A robot's head nods about a level axis, with a servo on one side and an undriven bearing on the other. This part holds that bearing, a 626 of 6 x 19 x 6 mm, on the outer face of a 3 mm steel yoke leg. The leg has M3 threads 13.5 mm ahead of the axis and behind it. The head's frame swings past 18 mm out from the leg. Its stop is a shoulder screw with an M5 thread, which has to stand 16 mm above the axis and reach into a slot in the frame. If a guest pushes the crown with 30 N, 190 mm above the axis, the stop takes up to 30 × 190 / 16 = 356 N, and the bearing about 400 N. One goes into each of 100 robots a year.

Bearing and stop have to share one stiff body, so that the stop's load doesn't bend the thin yoke leg. I turn it from aluminium 6061-T6, 44 mm in diameter and 12 mm thick, which leaves 6 mm to the moving frame.

The bearing's seat is 18.99 mm wide and 6 mm deep: a light press that holds the outer ring without a clip. Behind it a 6 mm floor with a 14 mm hole supports the outer ring and stays clear of the inner one. Two 3.4 mm holes, 13.5 mm from the axis, take M3 screws into the leg; their heads just clear the bearing.

The M5 thread for the stop goes right through the 12 mm, at 16 mm from the axis. The 44 mm diameter leaves 3.5 mm of metal outside that thread. The holes are drilled in a jig after turning.

The model, in build123d:

```python
"""Idler housing. It is drawn lying on the yoke leg's outer face, z = 0, with the tilt axis along z toward the head's frame.
On the robot x points up and y to the rear."""

from build123d import *

SIDES = (1, -1)  # behind the axis, ahead of it
UP = (0, 0, 1)
CLEAR = {2.2: 2.7, 2.9: 3.4, 3: 3.4, 4: 4.5, 5: 5.5, 6: 6.6, 8: 9}  # clearance hole by screw
TILT_BEARING = (6, 10.2, 19, 6)
TILT_STOP_R = 16
TILT_PIN_THREAD = (5, 9.5)  # ISO 7379 shoulder screw
IDLER_D = 44
IDLER_T = 12
IDLER_PITCH = 27
IDLER_SEAT = 18.99


def rod(at, way, d, length):
    return Solid.make_cylinder(d / 2, length, Plane(at, z_dir=way))


def bores(spots, way, d, depth):
    add([rod(at, way, d, depth) for at in spots], mode=Mode.SUBTRACT)


def turned(*outline):
    """Revolves an outline of (radius, z) about z."""
    with BuildSketch(Plane.XZ) as half:
        Polygon(*outline, align=None)
    revolve(half.sketch.faces(), Axis.Z)


IDLER_BORE = 14

r, seat, floor = IDLER_D / 2, IDLER_SEAT / 2, IDLER_T - TILT_BEARING[3]
with BuildPart() as housing:  # 19 M7 seat for a 626 bearing
    turned((IDLER_BORE / 2, 0), (r, 0), (r, IDLER_T - 0.5), (r - 0.5, IDLER_T), (seat + 0.5, IDLER_T), (seat, IDLER_T - 0.5), (seat, floor), (IDLER_BORE / 2, floor))
    bores([(0, s * IDLER_PITCH / 2, 0) for s in SIDES], UP, CLEAR[3], IDLER_T)
    bores([(TILT_STOP_R, 0, 0)], UP, TILT_PIN_THREAD[0], IDLER_T)

result = housing.part
```
